- A rotary valve: by a quarter turn it opens or shuts an air inlet of a vacuum pump.
- Datum: the floor and axis of its bore, 20 mm wide and 18 mm deep, in aluminium.
- The air passage leaves through the floor 5 mm off the axis, at 180°. An O-ring there, 6 × 1.5 mm, presses on the spindle from below.
- At 0°, a 4 mm stop screw reaches in to 7.2 mm from the axis, 13 mm above the floor. It must limit the turn to 90° and keep the spindle in.
- Also at 0°, 5 mm above the floor, a 4 mm ball presses inwards with 6 N, to hold either position.
- A push-on hand knob sits on the outer end, must not slip round, and pulls off for service.
- Damp room air. 4,000 a year.

Everything here is a feature on one round bar, so the spindle is turned from stainless steel 304 and then milled and drilled.

The body is 19.92 mm across and 16 mm long, and its flat end face slides on the O-ring. A 2 mm hole runs through it 5 mm off the axis. It lies a quarter turn from the passage when shut and over it when open. On the way it crosses the O-ring, and a sharp inner edge could nick the rubber, so that edge is rounded by 0.3 mm and left smooth.

One notch does both of the stop screw's jobs. Its two walls lie 2 mm past the axis, so the 4 mm screw meets one at each end of 90°. Its floor, 10.95 mm up the body, lies under the screw and keeps the spindle from coming out.

Two 3.2 mm holes, 90° apart, take the ball. It sinks 0.8 mm, and 6 N then resists with about 0.08 N m: a clear click, easily turned.

The stem is 9 mm thick at its tip and 10 mm long, with half a degree of taper so the knob releases. Its flat drives the knob and leaves the air hole's outer end open.

The model, in FreeCAD:

```python
"""Ballast spindle, drawn shut. Its air hole meets the passage in the bore's floor after a quarter turn; the stop screw lies in the notch.

z = 0 is the end face on the O-ring, 0.05 above the bore's floor, and +x is 0°.
BALLAST_FLOOR, DETENT_R, STOP_R and SPINDLE_R are heights from the pump's axis.
"""

import FreeCAD as App
import Part
from FreeCAD import Vector
from math import radians, sqrt, tan

BALLAST_FLOOR = 88
BALLAST_D = 20
BALLAST_OFF = 5
AIR_ROUND = 0.3
SPINDLE_H, STEM_D, STEM_H, STEM_FLAT, STEM_TAPER = 16, 9, 10, 2, 0.5
DETENT_R = 93
DETENT_D = 3.2
STOP_R = 101
SPINDLE_R = BALLAST_FLOOR + 0.05
NOTCH_R, NOTCH_Z = 5.5, STOP_R - SPINDLE_R - 2
NOTCH_FILLET = 1.6


def rod(d, z0, z1, at=(0, 0)):
    return Part.makeCylinder(d / 2, z1 - z0, Vector(*at, z0))


def brick(x0, x1, y0, y1, z0, z1):
    return Part.makeBox(x1 - x0, y1 - y0, z1 - z0, Vector(x0, y0, z0))


def post(d, z0, z1, draft):
    """A drafted round, d across at its free end z1."""
    h = z1 - z0
    return Part.makeCone(d / 2 + h * tan(radians(draft)), d / 2, h, Vector(0, 0, z0))


def flip(v):
    """The point mirrored across the notch's diagonal, y = -x."""
    return Vector(-v.y, -v.x, 0)


body = rod(BALLAST_D - 0.08, 0, SPINDLE_H).fuse(post(STEM_D, SPINDLE_H, SPINDLE_H + STEM_H, STEM_TAPER))
body = body.cut(rod(2, 0, SPINDLE_H, (0, BALLAST_OFF)))
mouth = [e for e in body.Edges if e.BoundBox.ZMax < 0.1 and e.Length < 10]
body = body.makeFillet(AIR_ROUND, mouth)  # the air hole's inner edge crosses the O-ring
body = body.cut(brick(-5, 5, STEM_FLAT, 5, SPINDLE_H, 30))

# Notch: a square corner around a round core, with rounded ends where they meet
reach = NOTCH_R + NOTCH_FILLET
cx = -2 + NOTCH_FILLET
centre = Vector(cx, -sqrt(reach**2 - cx**2), 0)
on_wall = Vector(-2, centre.y, 0)
on_core = centre * (NOTCH_R / reach)
towards = Vector(-1, 0, 0) - centre * (1 / reach)
towards.normalize()
middle = centre + towards * NOTCH_FILLET
core_middle = Vector(NOTCH_R / sqrt(2), -NOTCH_R / sqrt(2), 0)

outline = Part.makePolygon([on_wall, Vector(-2, -15, 0), Vector(15, -15, 0), Vector(15, 2, 0), flip(on_wall)])
arcs = [
    Part.Arc(flip(on_wall), flip(middle), flip(on_core)).toShape(),
    Part.Arc(flip(on_core), core_middle, on_core).toShape(),
    Part.Arc(on_core, middle, on_wall).toShape(),
]
notch = Part.Face(Part.Wire(outline.Edges + arcs)).extrude(Vector(0, 0, SPINDLE_H - NOTCH_Z))
body = body.cut(notch.translated(Vector(0, 0, NOTCH_Z)))

x0 = BALLAST_D / 2 - 1.5
detent = Part.makeCylinder(DETENT_D / 2, 12 - x0, Vector(x0, 0, DETENT_R - SPINDLE_R), Vector(1, 0, 0))
for a in (0, -90):
    body = body.cut(detent.rotated(Vector(0, 0, 0), Vector(0, 0, 1), a))

result = body.removeSplitter()
Part.show(result)
```
